Warm, slightly oily plastic sprues at up to 100 °C are held between two of these gripping faces on a small air gripper, without being marked; 4,000 are needed a year, and users change them by hand. Each sits on an aluminium plate 15 mm wide and 20.7 mm tall, with four 3 mm holes, 9.4 mm apart in height and 7.2 mm across about the seat's centre 10 mm above the plate's lower edge, chamfered to 3.6 mm and opening after 1.7 mm into 5.2 mm counterbores 1.8 mm deep. The two seats stand parallel 35 mm apart when open, and each swings 27° inward about a pivot 19.2 mm above its centre and 10.5 mm toward the other; the pair must take work from 1.5 to 25 mm, with up to 42 N on one face and 3 N of pull along it.

Silicone stands the heat, grips well and is soft enough not to mark the work. It is compression moulded, with the mould parting at the pad's back; the stud heads are soft enough to strip out of the core.

The swing sets the thickness. At 3.7 mm the open gap is 35 − 7.4 = 27.6 mm, and 0.3 mm remains between the lowest ribs when shut. Pads 0.2 mm thicker would collide there.

Thirteen round ribs at 1.5 mm pitch run across the pad, with valleys about 0.2 mm deep. The lowest lies right at the edge, because thin work touches nothing else.

Four studs hold the pad without glue. Their 3.3 mm tips enter the 3.6 mm chamfers, and the 3.8 mm heads then overlap the holes by 0.4 mm all round. The necks are as long as the holes, 1.7 mm, and the tips end flush with the plate.

The model, in FreeCAD:

```python
"""Pad. Ribbed pad with four snap studs. Origin: the middle of its back; the studs point along +x."""

import math

import FreeCAD as App
import Part
from FreeCAD import Vector

PLATE_T = 3.5
RECESS_DEPTH = 1.8
STUD_HOLE_D = 3
PAD_L, PAD_W, PAD_T = 20, 15, 3.7
RIBS, RIB_PITCH, RIB_R, RIB_ROOT_R = 13, 1.5, 1, 0.6
STUD_PITCH_L, STUD_PITCH_W = 9.4, 7.2
STUD_TIP_D, STUD_TIP_R = 3.3, 0.3
STUD_BARB_D = 3.8

neck_l = PLATE_T - RECESS_DEPTH
neck = Part.makeCylinder(STUD_HOLE_D / 2, neck_l, Vector(0, 0, 0), Vector(1, 0, 0))
barb = Part.makeCone(STUD_BARB_D / 2, STUD_TIP_D / 2, RECESS_DEPTH, Vector(neck_l, 0, 0), Vector(1, 0, 0))
tip = [e for e in barb.Edges if e.CenterOfMass.x > PLATE_T - 0.01]
stud = neck.fuse(barb.makeFillet(STUD_TIP_R, tip))


def point(x, z):
    """Point of the section, on the pad's -y side."""
    return Vector(x, -PAD_W / 2, z)


rib_x = RIB_R - PAD_T
# Each root arc touches the two ribs beside it
root_dx = math.sqrt((RIB_R + RIB_ROOT_R) ** 2 - (RIB_PITCH / 2) ** 2)
touch_x = rib_x - root_dx * RIB_R / (RIB_R + RIB_ROOT_R)
touch_dz = RIB_PITCH / 2 * RIB_R / (RIB_R + RIB_ROOT_R)
root_x = rib_x - root_dx + RIB_ROOT_R

start = point(rib_x, -PAD_L / 2)
edges = [Part.LineSegment(point(0, -PAD_L / 2), start).toShape()]
for i in range(RIBS):
    z = (i - (RIBS - 1) / 2) * RIB_PITCH
    last = i == RIBS - 1
    end = point(rib_x, PAD_L / 2) if last else point(touch_x, z + touch_dz)
    edges.append(Part.Arc(start, point(-PAD_T, z), end).toShape())
    if not last:
        start = point(touch_x, z + RIB_PITCH - touch_dz)
        edges.append(Part.Arc(end, point(root_x, z + RIB_PITCH / 2), start).toShape())
edges.append(Part.LineSegment(end, point(0, PAD_L / 2)).toShape())
edges.append(Part.LineSegment(point(0, PAD_L / 2), point(0, -PAD_L / 2)).toShape())

section = Part.Face(Part.Wire(edges))
pad = section.extrude(Vector(0, PAD_W, 0))
studs = [
    stud.translated(Vector(0, y, z))
    for y in (-STUD_PITCH_W / 2, STUD_PITCH_W / 2)
    for z in (-STUD_PITCH_L / 2, STUD_PITCH_L / 2)
]

result = pad.multiFuse(studs).removeSplitter()
Part.show(result)
```
